The rear bearing of a servo motor must not move along the shaft, because an encoder behind it reads a magnet on the shaft's end across a small gap. Design the part that holds its outer ring in the rear shield.

Datum: the bearing's front face, on the shaft axis. The outer ring is 35 mm across, with a flat face from 30 to 34 mm. The inner ring, 21.4 across, turns. The shield's boss ends 0.2 mm behind the datum. The shield has three 3.4 mm clearance holes at radius 21.5, the first straight up and the others 120° apart, reached only from behind. Forward pull on the shaft is 147 N; give no credit for preload.

Ahead of the datum, potting resin begins at 3.2 mm. A connector stands beyond radius 26.3.

Screws can only come from behind, and there is no room in front for nuts, so the plate carries the threads itself. That calls for steel: mild steel S235, 2.5 mm thick, gives an M3 screw five turns. The pull is 147 / 3 = 49 N a screw. The plate stays 0.7 mm clear of the resin.

It is a flat ring, 51 mm outside and 30 inside. The bore lets it bear on the whole flat of the outer ring, yet stay 4.3 mm from the turning inner one. The outside leaves 2.5 mm of metal beyond the threads and 0.8 mm to the connector.

Since the boss ends 0.2 mm short, the plate rests on the bearing and not on the shield, provided that the screws are tightened to only 0.4 Nm, or about 670 N each. The usual 1.2 Nm for M3 gives 2 kN each, 4.5 mm outside the ring's flat: 3 x 2000 x 4.5 / 2π = 4300 Nmm on a section modulus of 10.9 mm³, or about 390 MPa. S235 yields at 235, and the plate would dish toward the shield. Bore and outline are stamped. The three holes are drilled and tapped afterwards, and zinc plating keeps rust out of the bearing.

CAD program (build123d, mm):

```python
"""Bearing plate. z = 0 is its front face, 2.5 mm ahead of the datum; z runs back to the bearing, and y is up."""

from math import cos, radians, sin
from build123d import *

plate_d = 51
plate_bore = 30
plate_t = 2.5
plate_circle = 43
plate_angle = 90


def polar(r, angle):
    return r * cos(radians(angle)), r * sin(radians(angle))


def circle_of(d, count, start):
    return [polar(d / 2, start + 360 * k / count) for k in range(count)]


plate_screws = circle_of(plate_circle, 3, plate_angle)


def make_ring(d, bore, length):
    with BuildPart() as ring:
        with BuildSketch():
            Circle(d / 2)
            Circle(bore / 2, mode=Mode.SUBTRACT)
        extrude(amount=length)
    return ring.part


with BuildPart() as plate:
    add(make_ring(plate_d, plate_bore, plate_t))
    with Locations(*plate_screws):
        Hole(3 / 2)

result = plate.part
```
